Along each side of a sorting belt runs a roller with a wide cross belt, and fingers must not get drawn in. A cover is needed for each side, 40 a year.

Datum: the outer face of the side guide, and the middle of the slot-8 T-slot in it.

- The roller with its belt reaches from 8 to 62 mm out, and from 32 to 86 mm below the slot.
- The cover sits at a notch 730 mm long in the sorter's side plate. The plate reaches from the guide's face to 4 mm out, and the notch's lower edge lies 91 mm below the slot.
- A bracket at each end holds the roller, 362.5 mm from the middle of the length. It reaches 65 mm out, and from 41 to 81 mm below the slot. Its tension nut, 67 to 76 mm out, comes to 362 mm from the middle.
- Parts slide at 18 mm below the slot; nothing outside the guide may stand higher, except what is fixed to the guide.
- On one side a sensor foot, 40 mm wide, is screwed to the same slot, 152 mm from the middle of the length. It reaches 14 mm below the slot.
- Someone may lean on the outer edge with 100 N.
- It comes off for cleaning.

One bent sheet can hang on the guide, roof over the roller and close its front. I choose 2 mm stainless steel 304, which needs no coating that cleaning would wear.

The roof's top lies 18 mm below the slot and leaves 12 mm over the belt. The front skirt stands 70 mm out, 6 mm clear of the belt, and drops 3 mm past its underside. At 722 mm long, the hood has 4 mm free to the side plate at each end, and 1 mm to the tension nuts.

It hangs on three tabs, each 80 mm wide with one M6 hole, instead of a full flange. The open stretches between them leave the slot free for the sensor, and the pattern is symmetrical, so the same hood fits both sides.

If one tab took the whole 100 N, it would see 100·69 = 6.9 N m on 73·2²/6 = 49 mm³, or 141 MPa. The steel yields above 200 MPa.

A plain roof would leave 21 mm open over the bracket at each end, beside the belt and its roller. So the roof has a flap at each end, folded down to 38 mm below the slot. It leaves 3 mm over the bracket, 2 mm to the side plate and 4 mm to the skirt, too little for a finger. The flap hangs 359 to 361 mm from the middle. The roller's drum ends at 357.5 mm, and the fixed end shields beyond it reach only from 40 to 78 mm below the slot, so nothing rubs.

From below, the hood alone doesn't keep fingers out: a hand passes the 64 mm between skirt and side plate, where the belt can draw a finger into the 5 mm over the plate's edge. A floor folded onto the skirt would shut this, but such a hood must come 56 mm outward to clear the belt, and the uprights of the cell's rear wall leave it 45 mm. Without a floor it lifts straight off.

I therefore ask the side plate's designer for a fixed sheet under the belt, 722 mm long, with its top 91 mm below the slot, 2 mm under the skirt, and reaching 70 mm out. Its ends turn up to 80 mm below the slot, 359 to 361 mm from the middle, and these upturned ends stop 66 mm out, inside the skirt. The bracket's outer 10 mm end 76 mm below the slot, so at most 4 mm stay open there. Until the side plate has this sheet, the sorter must not run.

The model, in FreeCAD:

```python
"""Sorter hood. Covers a cross roller; three tabs hang it on the guide's slot at z = 0."""

import FreeCAD as App
import Part
from FreeCAD import Vector

DOOR_T = 32
SORTER_TOP = 995
MODULAR_T = 8
SPROCKET_D = 88
DRUM_Z = 906
BALL_D = 14
BED_HALF = 365
NOTCH_Z = 888
BALL_Z = DRUM_Z + (SPROCKET_D + MODULAR_T) / 2
SORTER_TOP_Z = BALL_Z + BALL_D / 2
GUIDE_Z = SORTER_TOP - DOOR_T / 2
HOOD_T = 2
HOOD_OUT = 70
HOOD_TABS = (-250, 0, 250)
HOOD_TAB_W = 80
FLAP_OUT = (6, 64)  # the end flaps, from the guide's face
FLAP_Z = -38  # over the roller's bracket and end shields
FLAP_SLIT = 1  # frees a flap's bend from the skirt's
CLEAR = {3: 3.4, 4: 4.5, 5: 5.5, 6: 6.6, 8: 9, 10: 11}
X, Y = Vector(1, 0, 0), Vector(0, 1, 0)
SIDES = (-1, 1)


def block(x, y, z):
    """A box between the given (from, to) on each axis."""
    corner = Vector(min(x), min(y), min(z))
    return Part.makeBox(abs(x[1] - x[0]), abs(y[1] - y[0]), abs(z[1] - z[0]), corner)


def bent_section(points, t, r, normal):
    """Sheet of thickness t along a mid-line, with inside radius r at each corner."""
    outline = []
    for line in (points, points[::-1]):  # out along one side, back along the other
        normals = [normal.cross(b - a).normalize() for a, b in zip(line, line[1:])]
        start = line[0] + normals[0] * (t / 2)
        for p, a, b in zip(line[1:], normals, normals[1:]):
            turn = 1 if a.cross(b).dot(normal) > 0 else -1
            centre = p + (a + b) * (turn * (r + t / 2) / (1 + a.dot(b)))
            radius = r if turn > 0 else r + t
            first, middle, last = [centre - n * (turn * radius) for n in (a, (a + b).normalize(), b)]
            outline.append(Part.makeLine(start, first))
            outline.append(Part.Arc(first, middle, last).toShape())
            start = last
        end = line[-1] + normals[-1] * (t / 2)
        outline.append(Part.makeLine(start, end))
        outline.append(Part.makeLine(end, line[-1] - normals[-1] * (t / 2)))
    return Part.Face(Part.Wire(outline))


mid, roof, half = HOOD_T / 2, SORTER_TOP_Z - GUIDE_Z - HOOD_T / 2, BED_HALF - 4
edges = [-half, *(y + s * HOOD_TAB_W / 2 for y in HOOD_TABS for s in SIDES), half]

line = [
    Vector(mid, -half, 11),
    Vector(mid, -half, roof),
    Vector(HOOD_OUT - mid, -half, roof),
    Vector(HOOD_OUT - mid, -half, NOTCH_Z + 2 - GUIDE_Z),
]
hood = bent_section(line, HOOD_T, HOOD_T, Y).extrude(Y * (2 * half))

cuts = [block((0, 3 * HOOD_T), span, (roof - HOOD_T, DOOR_T)) for span in zip(edges[::2], edges[1::2])]
start = half - 3 * HOOD_T
flaps = []
for s in SIDES:  # a flap at each end keeps fingers from the belt and its roller
    cuts.append(block((0, FLAP_OUT[1] + FLAP_SLIT), (s * start, s * half), (roof - HOOD_T, roof + HOOD_T)))
    flap = [
        Vector(FLAP_OUT[0], s * start, roof),
        Vector(FLAP_OUT[0], s * (half - mid), roof),
        Vector(FLAP_OUT[0], s * (half - mid), FLAP_Z),
    ]
    flaps.append(bent_section(flap, HOOD_T, HOOD_T, X).extrude(X * (FLAP_OUT[1] - FLAP_OUT[0])))
holes = [Part.makeCylinder(CLEAR[6] / 2, HOOD_T, Vector(0, y, 0), X) for y in HOOD_TABS]

result = hood.cut(cuts + holes).multiFuse(flaps).removeSplitter()
Part.show(result)
```
